A small air cylinder stands above a filling nozzle and works its shut-off pin. Two posts hold it there, so 600 are needed a year.

Datum: the top face of the nozzle's gland.
- Gland: 8 mm thick, M5 threaded through at (−11,−11) and (11,11), with a solid face beneath.
- Cylinder: 42 mm tall, held by M4 x 50 screws from above, on the same centres.
- With the pin down, the pin's coupling reaches 26 mm below the cylinder. At least 15 mm must stay free under it for a spanner.
- The cylinder pushes the pin with 188 N, which pulls on the posts.
- Splashes of food and warm wash water.
- A post must tighten with a spanner.

The coupling's 26 mm and the spanner's 15 mm call for at least 41 mm. I make the post 44 mm long, which leaves 18 mm free.

It is turned from 9 mm of 304 and polished. The lower end is an M5 stud, 7.5 mm long: it stays inside the 8 mm gland and cannot jack against the face beneath. A 2 mm relief behind the thread lets the shoulder seat flat, which keeps the post upright. The relief's 3.8 mm core is the weakest section, and half of 188 N gives only 94 / 11.3 = 8 MPa there.

The upper end has an M4 thread 10 mm deep. A 50 mm screw through the 42 mm cylinder uses 8 mm of it. Two flats, 7 mm apart, take the spanner at the top, where it is easy to reach.

The part in OpenSCAD (millimetres):

```openscad
// Nozzle post.

$fn = 96;

SPACER_D = 9;
SPACER_L = 44;
SPACER_STUD = 7.5;
SPACER_AF = 7;
SPANNER_W = 6;
SPACER_RELIEF_D = 3.8;
STUD_RELIEF = 2;
M5 = [5, 0.8];
PITCH = [[3, 0.5], [4, 0.7], [5, 0.8], [6, 1], [8, 1.25], [10, 1.5]];
SPACER_HOLE = [4, 10];

STUD_CHAMFER = 0.5;
eps = 0.01;

// Two flats for a spanner.
module flats(af, z0, z1) {
    for (x = [-0.75 * af, 0.75 * af])
        translate([x, 0, (z0 + z1) / 2])
            cube([af / 2, 2 * af, z1 - z0], center = true);
}

// Hole of diameter d, going down from the top of the post.
module top_hole(d, depth) {
    translate([0, 0, SPACER_L - depth])
        cylinder(d = d, h = depth + eps);
}

module stud() {
    translate([0, 0, -SPACER_STUD]) {
        cylinder(d1 = M5[0] - 2 * STUD_CHAMFER, d2 = M5[0], h = STUD_CHAMFER);
        translate([0, 0, STUD_CHAMFER])
            cylinder(d = M5[0], h = SPACER_STUD - STUD_RELIEF - STUD_CHAMFER);
    }
    translate([0, 0, -STUD_RELIEF - eps])
        cylinder(d = SPACER_RELIEF_D, h = STUD_RELIEF + 2 * eps);
}

hole_d = SPACER_HOLE[0];
hole_depth = SPACER_HOLE[1];
hole_pitch = lookup(hole_d, PITCH);

module post() {
    stud();
    difference() {
        cylinder(d = SPACER_D, h = SPACER_L);
        flats(SPACER_AF, SPACER_L - SPANNER_W, SPACER_L + eps);
        top_hole(hole_d, hole_depth);
        top_hole(hole_d - hole_pitch, hole_depth + 2 * hole_pitch);
    }
}

post();
```
